Design the leg of a spray drone's landing gear, which leans outward by 19 degrees from a clamp under the frame down to a skid. Along the leg's axis from the frame's underside, the clamp's 25.15 mm bore runs from its floor at 16 mm to its mouth at 48 mm, a crossbar's joint is bolted on with an M4 at 380 mm, fore and aft, and the axis of the 20 mm skid tube lies at 621.9 mm. The skid's joint has its M4 bolt 30 mm short of that axis, at right angles to the first. A hard landing puts 343 N straight up on the skid below each leg. The legs stand in wet stubble, and we need 1,200 a year.

The worst bending is at the clamp's mouth. The skid lies 187 mm further out, so 343 N makes 64 N m there if the crossbar gives no help.

Round 6061-T6 tube, 25 x 1.5 mm, has a modulus of 614 mm³. That gives 104 MPa, less than half of the alloy's yield strength. Tube also bends equally well in any direction, which suits a leg that may land sideways.

The tube is sawn square to 594 mm. Its top stands on the clamp's floor, so landing loads don't rely on the clamp's grip. Its lower end stops 12 mm from the skid's axis, 2 mm clear of the skid tube.

Two 4.5 mm cross holes are drilled in a jig, which keeps them at right angles. The bolt for the crossbar runs fore and aft, so its hole lies where sideways bending strains the tube least.

The part in FreeCAD (millimetres):

```python
"""Leg."""

import math
import FreeCAD as App
import Part
from FreeCAD import Vector

clear = {3: 3.4, 4: 4.5}
arm_z = 625
box = 40
box_low = arm_z - box / 2
leg_d = 25
skid_d = 20
gear_wall = 1.5
leg_splay = 19
foot_d = 34
skid_z = foot_d / 2
leg_span = (box_low - skid_z) / math.cos(math.radians(leg_splay))
mount_floor = 16
skid_tee = (skid_d, 40, leg_d, 44, 12, 30)
crossbar_on_leg = 380


def round_tube(d, start, end, holes):
    """A tube along z with cross holes (z, way)."""
    base = Vector(0, 0, start)
    tube = Part.makeCylinder(d / 2, end - start, base)
    tube = tube.cut(Part.makeCylinder(d / 2 - gear_wall, end - start, base))
    for z, way in holes:
        way = Vector(*way)
        # 1 mm past the tube on both sides
        point = Vector(0, 0, z) - way * (d / 2 + 1)
        tube = tube.cut(Part.makeCylinder(clear[4] / 2, d + 2, point, way))
    return tube


leg_stock = (leg_d, mount_floor, leg_span - skid_tee[4], [(crossbar_on_leg, (0, 1, 0)), (leg_span - skid_tee[5], (1, 0, 0))])

result = round_tube(*leg_stock)
Part.show(result)
```
